This piece joins four fingers and a thumb to the stand of a bench-top mechanical hand. Take x = 0 at the stand's front face, x negative towards the fingertips, y from the centreline and z from the bench. The stand offers an M5 screw at z 74 and two M3 at y ±17, z 78. Finger feet rest at z 66, each on two M2.5 screws: (-58.3, -15.9) and (-50.3, -14.8); (-65.7, 4.0) and (-57.8, 3.3); (-60.1, 25.1) and (-52.3, 23.4); (-47.8, 42.9) and (-40.2, 40.3). Their knuckles lie at x -70, -81, -77 and -66, and the fingers fold down ahead of them. The thumb hangs from z 63 on M2.5 screws at (-22.7, -29.5) and (-22.7, -22). A lower plate hangs at (-64, -6), (-57, 12.5) and (-36, 3), and a post stands at (-19, 17). With the fingers jammed, cords pull the hand rearwards with 180 N at z 103. Three a year.

One bent sheet gives both faces that are asked for: a level one for the digits and an upright one for the stand. It is 3 mm aluminium 5052, laser-cut, bent once at 3 mm inside radius and anodised. The holes are drilled after bending, so the bend's error does not move them.

The jammed cords pull 38.5 mm above the middle of the sheet. At the wrist, 50 mm wide, that gives 180 × 38.5 / (50 × 3²/6) = 92 MPa, under half the yield strength of about 195 MPa.

The flange rises to z 84 and takes the three stand screws. The outline widens ahead of the wrist to reach under every foot, then steps back to end a few millimetres behind each knuckle, where the fingers fold down. The eight finger holes are countersunk from below, so their heads lie flush. The others in the level face are plain 2.7 mm holes. Two windows of 20 × 11 mm are cut between wrist and knuckles.

The model, in FreeCAD:

```python
"""Palm. Here z = 0 is the underside of the level face, 63 above the bench; x and y are the brief's."""

import math

import FreeCAD as App
import Part
from FreeCAD import Vector

RAIL_Z = 74
RAIL_THREAD = 5
PLATE = 3
BEND_R = 3
M2, M2_5, M3, M4, M5 = 2, 2.5, 3, 4, 5
CLEAR = {M2: 2.2, M2_5: 2.7, M3: 3.4, M4: 4.5, M5: 5.5}
SUNK_D = 5.6  # ISO 10642 M2.5
GAP = 3
Z_INNER = -2 * PLATE - GAP
FINGERS = {"index": (-70, -33, -8, 0.5), "middle": (-81, -10, 5, 4), "ring": (-77, 13, 12, 1.5), "little": (-66, 33, 19, 1)}
KNUCKLE_Z, THUMB_AT = 80, (-23, -35, 50)  # the fingertips pass 5 above the bench, and the thumb's tip hangs 2 above it
PALM_Z, WRIST_W, WRIST_TOP, WRIST_R, WRIST_SCREW_PITCH, WRIST_SCREW_Z = 63, 50, 84, 4, 34, 78
PALM_TOP, WRIST_SCREW_Y = PALM_Z + PLATE, (-WRIST_SCREW_PITCH / 2, WRIST_SCREW_PITCH / 2)
PALM_CORNERS = [(-14, WRIST_W / 2, 8), (-36, 46, 10), (-56, 51, 3), (-63, 31, 1.5), (-70, 31, 2), (-73, 11, 1), (-76, 11, 1.5),
                (-77, -12, 2), (-68, -14, 2), (-65, -39, 5), (-42, -40, 5), (-37, -34, 3), (-17, -34, 3), (-12, -WRIST_W / 2, 5)]
SERVO_WINDOW, SERVO_WINDOWS = (20, 11, 1.5), [(-35, -14, 8), (-35, 25, -12)]
STANDOFFS = [(-64, -6), (-57, 12.5), (-36, 3)]
POST_AT = (-19, 17)
FOOT_HOLES = (14, 22)
THUMB_FOOT_HOLES = (5.5, 13)
FOOT_HOLE_IN = 9.3
FOOT_Y, THUMB_FOOT_Y = PALM_TOP - KNUCKLE_Z, PALM_Z - THUMB_AT[2]
X, Y, Z = Vector(1, 0, 0), Vector(0, 1, 0), Vector(0, 0, 1)


def point(place, *at):
    return place.multVec(Vector(*at))


def frame_of(name):
    x, y, fan, _ = FINGERS[name]
    return App.Placement(Vector(x, y, KNUCKLE_Z), App.Rotation(Z, -fan) * App.Rotation(X, 90))


THUMB_FRAME = App.Placement(Vector(*THUMB_AT), App.Rotation(Y, Z, X))
FOOT_SCREWS = {name: [point(frame_of(name), x, FOOT_Y, Z_INNER + PLATE - FOOT_HOLE_IN) for x in FOOT_HOLES] for name in FINGERS}
THUMB_SCREWS = [point(THUMB_FRAME, x, THUMB_FOOT_Y, Z_INNER + FOOT_HOLE_IN) for x in THUMB_FOOT_HOLES]
PALM_SUNK_HOLES = [(at.x, at.y) for pair in FOOT_SCREWS.values() for at in pair]
PALM_HOLES = [*STANDOFFS, POST_AT, *[(at.x, at.y) for at in THUMB_SCREWS]]


def rounded_face(corners):
    """A face in XY from its corners (x, y, radius); radius 0 leaves a corner sharp."""
    points = [Vector(x, y, 0) for x, y, _ in corners]
    edges, first, last = [], None, None
    for i, (*_, r) in enumerate(corners):
        p = points[i]
        start = end = p
        arc = None
        if r:
            u = (points[i - 1] - p).normalize()
            v = (points[(i + 1) % len(points)] - p).normalize()
            half = u.getAngle(v) / 2
            start, end = p + u * (r / math.tan(half)), p + v * (r / math.tan(half))
            middle = p + (u + v).normalize() * (r / math.sin(half) - r)
            arc = Part.Arc(start, middle, end).toShape()
        if last is None:
            first = start
        elif (start - last).Length > 1e-6:
            edges.append(Part.LineSegment(last, start).toShape())
        if arc:
            edges.append(arc)
        last = end
    edges.append(Part.LineSegment(last, first).toShape())
    return Part.Face(Part.Wire(edges))


def bend_section(leg):
    """A right-angle bend and its leg along +x. The outside corner is the origin, and the sheet comes down the y axis."""
    outer = BEND_R + PLATE
    return rounded_face([(0, outer, 0), (0, 0, outer), (leg, 0, 0), (leg, PLATE, 0), (PLATE, PLATE, BEND_R), (PLATE, outer, 0)])


wrist, side = -BEND_R - PLATE, WRIST_W / 2
palm = rounded_face([(wrist, side, 0), *PALM_CORNERS, (wrist, -side, 0)]).extrude(Z * PLATE)

length, width, radius = SERVO_WINDOW
window = rounded_face([(-length / 2, -width / 2, radius), (length / 2, -width / 2, radius),
                       (length / 2, width / 2, radius), (-length / 2, width / 2, radius)]).extrude(Z * PLATE)
for x, y, angle in SERVO_WINDOWS:
    place = App.Placement(Vector(x, y, 0), App.Rotation(Z, angle))
    palm = palm.cut(window.transformed(place.toMatrix()))

place = App.Placement(Vector(0, -side, 0), App.Rotation(Z, -X, -Y))
bend = bend_section(WRIST_TOP - PALM_Z).transformed(place.toMatrix()).extrude(Y * WRIST_W)
palm = palm.fuse(bend).removeSplitter()

top_corners = [e for e in palm.Edges
               if abs(e.CenterOfMass.z - (WRIST_TOP - PALM_Z)) < 0.01 and abs(abs(e.CenterOfMass.y) - side) < 0.01]
palm = palm.makeFillet(WRIST_R, top_corners)

holes = []
for x, y in PALM_SUNK_HOLES:
    # 90 degree countersink, open on the underside
    holes.append(Part.makeCone(SUNK_D / 2, CLEAR[M2_5] / 2, (SUNK_D - CLEAR[M2_5]) / 2, Vector(x, y, 0)))
for x, y in PALM_SUNK_HOLES + PALM_HOLES:
    holes.append(Part.makeCylinder(CLEAR[M2_5] / 2, PLATE + 2, Vector(x, y, -1)))
holes.append(Part.makeCylinder(CLEAR[RAIL_THREAD] / 2, PLATE + 2, Vector(-PLATE - 1, 0, RAIL_Z - PALM_Z), X))
for y in WRIST_SCREW_Y:
    holes.append(Part.makeCylinder(CLEAR[M3] / 2, PLATE + 2, Vector(-PLATE - 1, y, WRIST_SCREW_Z - PALM_Z), X))
for hole in holes:
    palm = palm.cut(hole)

result = palm.removeSplitter()
Part.show(result)
```
